Barrel of a vertical servo cylinder, 400 a year. z = 0 is the head's face, and the nose's face is at -284.

- Head: spigot Ø49.95 x 19; four M5 screws on Ø60 at 0°, 90°, 180° and 270°.
- Nose: four M4 screws on Ø60 at 45°, 135°, 225° and 315°. At the end stop it pulls with 8,110 N.
- Piston: Ø50 guide ring, 150 stroke. A key 8 wide, reaching to just under radius 28, stops it turning against 7.17 N m.
- Rod sleeve: Ø49.98, in the lowest 20. Side load there is 3.8 kN, with 2.8 kN the other way at the piston, 81 higher.
- An M5 breather at 225°, z = -60, also gives access for greasing.
- An M6 grease nipple at 202.5°, z = -275.5, with a 6.5 shank, must reach into the sleeve.

A channel 80.3 wide inside surrounds it. Indoors.

A keyway 284 long inside a bore is slow to cut, so it comes with the extrusion: 8.3 wide, out to radius 28. At 400 a year the die is worth having. The tube is then sawn, faced, bored and honed to Ø50, tapped and anodised.

Outside it is Ø75, which fits the channel and makes the wall 12.5. That holds the end screws on Ø60, in threads 14 deep. An M5 hole there starts at radius 27.5, so it would break into the keyway at the same angle. The keyway therefore lies at 67.5°, midway between a head screw at 90° and a nose screw at 45°.

The nipple's shank is shorter than the wall. An Ø11 sink lets it sit 7.5 deep, so its tip stands 1.5 inside the bore and enters the sleeve. The breather's thread is a plain radial hole at -60.

The model, in CadQuery:

```python
"""Leg barrel."""

import math
import cadquery as cq

PITCH = {3: 0.5, 4: 0.7, 5: 0.8, 6: 1, 8: 1.25, 10: 1.5, 20: 2.5}
TAP_RUNOUT = 3.5  # drilled on past the thread of a blind hole
LEAD_IN = 0.5
STROKE = 150
BORE = 50
BARREL_L = 284
SPIGOT_L = 19
RETAINER_T = 7
OIL_Z = 16
REAR_BUFFER_T = 20
BUFFER_RECESS = 2
BUFFER_TRAVEL = 9
FRONT_BUFFER_T = 12
REAR_BUFFER_Z = -SPIGOT_L - RETAINER_T + BUFFER_RECESS
NUT_Z = REAR_BUFFER_Z - REAR_BUFFER_T  # with the rod drawn in
PISTON_Z = -SPIGOT_L - RETAINER_T - BUFFER_TRAVEL
PISTON_L = 67
KEYWAY_W, KEYWAY_R, KEY_ANGLE = 8.3, 28, -157.5  # from the vent, so that it runs between the barrel's tapped holes; it also lets air past the piston
VENT_Z, VENT_D = NUT_Z - OIL_Z, 5  # with the rod drawn in and the breather out, a grease needle reaches the ball nut here
LEG_VENT_ANGLE = 225
ROD_Z = PISTON_Z - PISTON_L  # the rod's shoulder
LEG_SLEEVE_Z = ROD_Z - STROKE - FRONT_BUFFER_T
SLEEVE_FLANGE_T = 3
NIPPLE_D = 6
NIPPLE_ANGLE = 202.5
NIPPLE_SINK_D = 11
NIPPLE_SINK = 7
NIPPLE_Z = (LEG_SLEEVE_Z - BARREL_L - SLEEVE_FLANGE_T) / 2
LEG_BARREL_D = 75
LEG_PCD = 60
BARREL_THREAD = 14


def polar(d, angles):
    return [(d / 2 * math.cos(math.radians(a)), d / 2 * math.sin(math.radians(a))) for a in angles]


SQUARE, DIAGONAL = (0, 90, 180, 270), (45, 135, 225, 315)


def blind_thread(d, depth, runout=TAP_RUNOUT):
    """A tapped blind hole into -z, with the drilled room under the tap."""
    core = (d - PITCH[d]) / 2
    return (
        cq.Workplane("XZ")
        .polyline([(0, 0), (d / 2, 0), (d / 2, -depth), (core, -depth), (core, -depth - runout), (0, -depth - runout - 0.6 * core)])
        .close()
        .revolve(360, (0, 0, 0), (0, 1, 0))
    )


LEG_BARREL_HOLES, LEG_NOSE_HOLES = polar(LEG_PCD, SQUARE), polar(LEG_PCD, DIAGONAL)


def turned(body, angle):
    """The body turned about the barrel's axis."""
    return body.rotate((0, 0, 0), (0, 0, 1), angle)


def cross_hole(d, size, z):
    """A drilling along +x, from the axis out to a barrel of that width."""
    return cq.Workplane("YZ", origin=(0, 0, z)).circle(d / 2).extrude(size / 2)


def barrel_tube(size, angle):
    """An extrusion with a keyway, bored and honed, and tapped for the breather at that angle."""
    keyway = cq.Workplane("XY", origin=(0, 0, -BARREL_L)).box(KEYWAY_R, KEYWAY_W, BARREL_L, centered=(False, True, False))
    return (
        cq.Workplane("XY")
        .circle(size / 2)
        .circle(BORE / 2)
        .extrude(-BARREL_L)
        .edges(cq.selectors.RadiusNthSelector(0))
        .chamfer(LEAD_IN)
        .cut(turned(keyway, angle + KEY_ANGLE))
        .cut(turned(cross_hole(VENT_D, size, VENT_Z), angle))
    )


barrel = barrel_tube(LEG_BARREL_D, LEG_VENT_ANGLE)

barrel_hole = blind_thread(5, BARREL_THREAD)
for x, y in LEG_BARREL_HOLES:
    barrel = barrel.cut(barrel_hole.translate((x, y, 0)))

nose_hole = blind_thread(4, BARREL_THREAD).rotate((0, 0, 0), (1, 0, 0), 180)
for x, y in LEG_NOSE_HOLES:
    barrel = barrel.cut(nose_hole.translate((x, y, -BARREL_L)))

sink_x = LEG_BARREL_D / 2 - NIPPLE_SINK
nipple_sink = (
    cq.Workplane("XZ", origin=(0, 0, NIPPLE_Z))
    .moveTo(LEG_BARREL_D / 2, 0)
    .lineTo(LEG_BARREL_D / 2, NIPPLE_SINK_D / 2)
    .lineTo(sink_x, NIPPLE_SINK_D / 2)
    .lineTo(sink_x - 0.3 * NIPPLE_SINK_D, 0)  # the drill's point
    .close()
    .revolve(360, (0, 0, 0), (1, 0, 0))
)
barrel = barrel.cut(turned(cross_hole(NIPPLE_D, LEG_BARREL_D, NIPPLE_Z), NIPPLE_ANGLE))
barrel = barrel.cut(turned(nipple_sink, NIPPLE_ANGLE))

result = barrel
```
